- Job: hold the hip-rotation reducer of a walking exoskeleton and join it to the hip arm behind. 100 a year.
- Datum: the upright rotation axis, at the reducer's output face (height 0).
- Reducer: pilot 92 mm, flange 112 mm resting at height 11, eight M5 screws on a 102 mm circle. The 118 mm motor housing starts at height 32.3.
- Arm: flat face 79 mm behind the axis. M8 screws 28 mm either side at heights 0 and 40; 6 mm dowels 28 mm either side at height 20.
- Below turns a 118 mm disc. Its groove, radius 51.5, 8.2 wide and 4.6 deep, has end centres 27.4° and 17.4° either side of straight ahead. This part must stop it after 20° one way and 10° the other.
- Load: 1.6 kN upward, 135 mm ahead of the axis and 160 mm to one side. Indoor use.

The load acts 214 mm ahead of the arm's face, so the joint there sees 1.6 kN × 0.214 m = 342 N m. Tipping about the upper edge, 53 mm above the lower screws, it pulls 3.2 kN on each of those two M8s. The 160 mm side offset adds 256 N m of twist for the dowels. The part is milled from 7075-T6.

A ring of 118 mm holds the reducer. The 92 mm pilot centres it, so the 112.3 mm bore above only clears the flange and leaves a 2.9 mm wall. The shoulder is 10 mm thick for the M5 threads.

The rear plate is 80 × 66 mm and 18.5 mm thick, enough for 15 mm of M8 thread. It begins 60.5 mm from the axis, 1.5 mm clear of the disc below and the motor housing above.

A curved lug, 7 mm wide, reaches 4 mm below the output face into the groove. It spans 16° between its end centres and touches only the groove's ends.

CAD program (CadQuery, mm):

```python
"""Drum seat."""

import math
import cadquery as cq

DRUM_X = -135
ABDUCTION_FACE = -214
ROTATION_FACE = -20
PITCH = 1.25  # M8
LEAD_IN = 0.5
DOWEL_PRESS = 5.97
BARREL_R = 118 / 2
GEAR_D = 112
SHOULDER = 11
PILOT = 92
BOLT_CIRCLE = 102
RUNNING_GAP = 1
SEAT_TOP = 32
# a lug beside the reducer's output, which runs in a groove of the next link
STOP_RADIUS, STOP_WIDTH, STOP_ARC, STOP_HEIGHT = 51.5, 7, 8, 4
LUG_SCREWS = [(a, z) for a in (-28, 28) for z in (-20, 20)]
LUG_DOWELS = [(-28, 0), (28, 0)]


def polar(radius, angle, centre=(0, 0)):
    a = math.radians(angle)
    return (centre[0] + radius * math.cos(a), centre[1] + radius * math.sin(a))


def arc_slot(radius, width, start, end, lo, hi):
    """A round-ended arc between two angles."""
    inner, outer, middle = radius - width / 2, radius + width / 2, (start + end) / 2
    return (
        cq.Workplane("XY", origin=(0, 0, lo))
        .moveTo(*polar(outer, start))
        .threePointArc(polar(outer, middle), polar(outer, end))
        .threePointArc(polar(width / 2, end + 90, polar(radius, end)), polar(inner, end))
        .threePointArc(polar(inner, middle), polar(inner, start))
        .threePointArc(polar(width / 2, start - 90, polar(radius, start)), polar(outer, start))
        .close()
        .extrude(hi - lo)
    )


face, middle = DRUM_X - ABDUCTION_FACE, -ROTATION_FACE

# The barrel joined to its arm, with the inside corners between them rounded for the cutter
height = SEAT_TOP - RUNNING_GAP
arm = cq.Workplane("XY", origin=(0, 0, RUNNING_GAP)).box(face, 80, height, centered=(False, True, False))
body = (
    cq.Workplane("XY", origin=(0, 0, RUNNING_GAP))
    .circle(BARREL_R)
    .extrude(height)
    .union(arm)
    .edges("|Z")
    .edges("<X")
    .fillet(12)
)

plate_x = BARREL_R + 1.5
plate = cq.Workplane("XY", origin=(plate_x, 0, middle - 33)).box(
    face - plate_x, 80, 66, centered=(False, True, False)
)
stop_lug = arc_slot(STOP_RADIUS, STOP_WIDTH, 180 - STOP_ARC, 180 + STOP_ARC, -STOP_HEIGHT, RUNNING_GAP)
body = body.union(plate).union(stop_lug)

# The bore, pilot and shoulder that take a reducer
bore_r, pilot_r = (GEAR_D + 0.3) / 2, PILOT / 2
gear_seat = (
    cq.Workplane("XZ")
    .polyline([
        (0, SEAT_TOP),
        (bore_r + LEAD_IN, SEAT_TOP),
        (bore_r, SEAT_TOP - LEAD_IN),
        (bore_r, SHOULDER),
        (pilot_r + LEAD_IN, SHOULDER),
        (pilot_r, SHOULDER - LEAD_IN),
        (pilot_r, 0),
        (0, 0),
    ])
    .close()
    .revolve(360, (0, 0, 0), (0, 1, 0))
)
ring_bolts = cq.Workplane("XY").polarArray(BOLT_CIRCLE / 2, 22.5, 360, 8).circle(5 / 2).extrude(SHOULDER)
body = body.cut(gear_seat).cut(ring_bolts)

# Tapped holes and reamed dowel holes in the end face
end = cq.Workplane("YZ", origin=(face, 0, middle))
screws = end.pushPoints(LUG_SCREWS)
dowels = end.pushPoints(LUG_DOWELS)
result = (
    body
    .cut(screws.circle(8 / 2).extrude(-15))
    .cut(screws.circle((8 - PITCH) / 2).extrude(-(15 + 2 * PITCH)))
    .cut(dowels.circle(DOWEL_PRESS / 2).extrude(-8))
    .cut(dowels.circle((round(DOWEL_PRESS) - 0.2) / 2).extrude(-9))
)
```
